A bent steel guard protects the hose fittings on a grapple's rotator. Each of its two legs needs a foot to hold it on the rotator's flat deck. One foot design should serve both sides.

Datum: the rotator's axis and the deck, y = 0 through both fixing screws, front at minus y.

- M8 screw, 70 mm from the axis.
- The guard's leg is upright. Its inner face is 83.6 mm from the axis at y = 0 and closes in by 8 degrees toward the back. The leg ends at y = 11.
- The rotator's neck fills the deck out to 51 mm from the axis.
- Branches push the guard down: allow 1 kN on its bar, 127 mm in front of the screws, shared by two feet.
- Outdoors, knocked about daily.
- Yearly need: 1,200.

One screw per side means the foot must resist tipping by its own width. Its share is 500 N x 127 mm = 63.5 N m. At 22 mm wide it bears on the deck 11 mm in front of the screw. That edge takes 63.5 / 0.011 = 5.8 kN; the screw is pulled with 500 N less, 5.3 kN, well within an M8. The width also ends level with the guard's leg.

The same moment twists the foot between screw and leg: about 63,500 / (0.25 x 22 x 10²) = 115 MPa of shear in 10 mm plate, against roughly 205 MPa for S355.

The outer end is cut at 8 degrees to lie flat on the leg for welding. The inner end stops 56 mm from the axis, clear of the neck, with 5 mm corners. A 9 mm hole gives the M8 screw some play for a welded guard. Both faces are plain, so the piece turned over fits the other side. It is laser-cut in one pass.

CAD program (CadQuery, mm):

```python
"""Guard foot."""

import math
import cadquery as cq

BOLT_R = 70
GUARD_T = 10
GUARD_R = 25
GUARD_TURN = 98
GUARD_CORNER = (72, -97)
GUARD_FOOT_X = 56
GUARD_FOOT_W = 22
GUARD_HOLE = 9


def polar(r, degrees, about=(0, 0)):
    return about[0] + r * math.cos(math.radians(degrees)), about[1] + r * math.sin(math.radians(degrees))


leg, h = polar(GUARD_R, GUARD_TURN - 90, GUARD_CORNER), GUARD_FOOT_W / 2
at = lambda y: leg[0] + (y - leg[1]) / math.tan(math.radians(GUARD_TURN))

result = (
    cq.Workplane("XY")
    .polyline([(GUARD_FOOT_X, -h), (at(-h), -h), (at(h), h), (GUARD_FOOT_X, h)])
    .close()
    .extrude(GUARD_T)
    .faces("<X")
    .edges("|Z")
    .fillet(5)
    .faces(">Z")
    .workplane(origin=(BOLT_R, 0, GUARD_T))
    .hole(GUARD_HOLE)
)
```
